A long cover closes the side of a robot's forearm over two motors. This part seals the joint between cover and forearm.

Sizes are along the forearm from the cover's rear edge, and across from its middle line.

- The cover's rim is 140 wide, with 12 mm rear corners. From 269 it narrows evenly, to 129 wide at 364, where the forearm ends. The cover is a shell: its wall, 3 mm thick, presses on the seal, with a solid foot about 15 mm across at each screw.
- Opening in the forearm: from 24 forward, up to 110 wide, and open at the front end, where another seal takes over.
- M4 screws at 14 and 150 (63 each side) and at 306 (62 each side). A steel ring round each, 8 mm across and 1 mm thick, sets the closed gap.
- The cover comes off for service and goes back on the same seal.
- IP54, oil mist. 1,500 robots a year.

The closed gap is fixed at 1 mm by the rings, so I start from 1.5 mm closed-cell nitrile foam, which stands oil mist where EPDM would swell, and let it be squeezed by a third. That takes up the unevenness of the long rim and the forearm's face, and the foam recovers when the cover is lifted. Soft solid rubber would need about 3 MPa for the same squeeze. On some 3,000 mm² of rim and feet that is 9 kN, or 1.5 kN a screw. An M4 can give that, but foam asks for only about 0.1 MPa, or 50 N a screw, and leaves the rest to clamp the rings.

The shape is a U: 24 mm wide across the rear, 15 mm along the sides, narrowing to about 10 at the front, where it is open for the other seal. It follows the rim, so nothing shows outside.

Holes of 8.2 mm take the rings. The foam outside them is 2.9 mm wide at the first four screws and about 1.8 mm at the front pair, where the rim has begun to narrow. That is the thinnest place.

A steel-rule die cuts outline and holes in one stroke and costs little for this volume.

CAD program (CadQuery, mm):

```python
"""Cover gasket. x runs forward along the forearm, with the cover's rear edge at x = 316; y = 0 is the middle line."""

import math
import cadquery as cq


def grid(us, vs):
    return [(u, v) for u in us for v in vs]


GASKET_FREE = 1.5  # foam gaskets are squeezed by a third, down to steel rings at the screws
GASKET_STOP_OUTER = 8
FOREARM_REAR = 316
FOREARM_FRONT = 680
FOREARM_ROOM = 55
FOREARM_COVER_BOLTS = grid((330, 466), (-63, 63)) + grid((622,), (-62, 62))


def forearm_rim(rear, front=FOREARM_FRONT + 30):
    # the sides turn inward at x = 585, round a bend of radius 300
    turn = math.atan2(70 - 63, front - 585)
    start = 585 - 300 * math.tan(turn / 2)
    (x1, y1), (x2, y2) = [
        (start + 300 * math.sin(a), 70 - 300 * (1 - math.cos(a))) for a in (turn / 2, turn)
    ]
    return (
        cq.Workplane("XY")
        .moveTo(rear, -70)
        .lineTo(start, -70)
        .threePointArc((x1, -y1), (x2, -y2))
        .lineTo(front, -63)
        .lineTo(front, 63)
        .lineTo(x2, y2)
        .threePointArc((x1, y1), (start, 70))
        .lineTo(rear, 70)
        .close()
    )


outline = forearm_rim(FOREARM_REAR).extrude(GASKET_FREE).edges("|Z and <X").fillet(12)

window = (
    cq.Workplane("XY", origin=(FOREARM_REAR + 24, 0, 0))
    .box(760 - FOREARM_REAR - 24, 2 * FOREARM_ROOM, GASKET_FREE, centered=(False, True, False))
    .edges("|Z")
    .fillet(6)
)
front = cq.Workplane("XY", origin=(FOREARM_FRONT, 0, 0)).box(
    760 - FOREARM_FRONT, 160, GASKET_FREE, centered=(False, True, False)
)
holes = (
    cq.Workplane("XY")
    .pushPoints(FOREARM_COVER_BOLTS)
    .circle((GASKET_STOP_OUTER + 0.2) / 2)
    .extrude(GASKET_FREE)
)

result = outline.cut(window).cut(front).cut(holes)
```
